Please design the hand screw for a brake on a rotary drive; we need 150 a year. It goes radially inward through an M4 thread in a turning ring, which spans radius 50 to 57. It pushes on the flat head of a bronze pad. The head's top lies at radius 47.5 with the brake on and 48.2 when released, and one turn has to cover that.

Fingers alone must give 0.4 Nm. A still flange of 114 diameter begins 6.2 mm behind the screw's axis, and the screw sweeps past it. With the brake released, nothing may stand beyond radius 70. The thread and tip get MoS2 paste. It stays on during 250 °C bakes, in air.

For a small turned part with a thread and a knurl, 303 is a good choice: it cuts cleanly and doesn't rust.

M4 has a pitch of 0.7, exactly the travel asked for in one turn. The shank is 11.5 long, so with the brake on the knob's underside is at radius 59. That clears ring and flange by 2 mm, and the knob can never bottom before the pad is tight. Released, its rim sweeps a radius of 63.9.

The knob is 19 across and 3.5 thick. For 0.4 Nm, two fingers each push with 0.4 / 0.019 = 21 N. A relief 3 in diameter and 1.5 long under the knob lets the thread finish cleanly; torque makes 16 x 400 / (π x 27) = 75 MPa there. The tip tapers to 2 mm, so it rubs near the middle of the pad and wastes little of the torque.

CAD program (FreeCAD, mm):

```python
"""Thumb screw. z = 0 is the knob's underside, at radius 59 with the brake on; z points outward."""

import FreeCAD as App
import Part
from FreeCAD import Vector

EDGE = 0.3  # broken edges
M4 = 4
KNOB_D, KNOB_T = 19, 3.5  # its knurl is drawn smooth
SHANK_L, RELIEF_D, RELIEF_L, POINT_D = 11.5, 3, 1.5, 2  # M4


def section(points):
    """Half section of a turned piece, from (diameter, z) corners."""
    corners = [Vector(d / 2, 0, z) for d, z in points]
    return Part.Face(Part.makePolygon(corners + corners[:1]))


def rims(shape, *diameters):
    """The circular edges of these diameters, from low z to high."""
    circles = [e for e in shape.Edges if isinstance(e.Curve, Part.Circle)]
    circles.sort(key=lambda e: e.CenterOfMass.z)
    return [e for e in circles if any(abs(2 * e.Curve.Radius - d) < 0.01 for d in diameters)]


screw = section([
    (0, KNOB_T), (KNOB_D, KNOB_T), (KNOB_D, 0), (RELIEF_D, 0), (RELIEF_D, -RELIEF_L), (M4, -RELIEF_L),
    (M4, (M4 - POINT_D) / 2 - SHANK_L), (POINT_D, -SHANK_L), (0, -SHANK_L)
]).revolve(Vector(0, 0, 0), Vector(0, 0, 1), 360)
screw = screw.makeChamfer(EDGE, rims(screw, KNOB_D))

result = screw
Part.show(result)
```
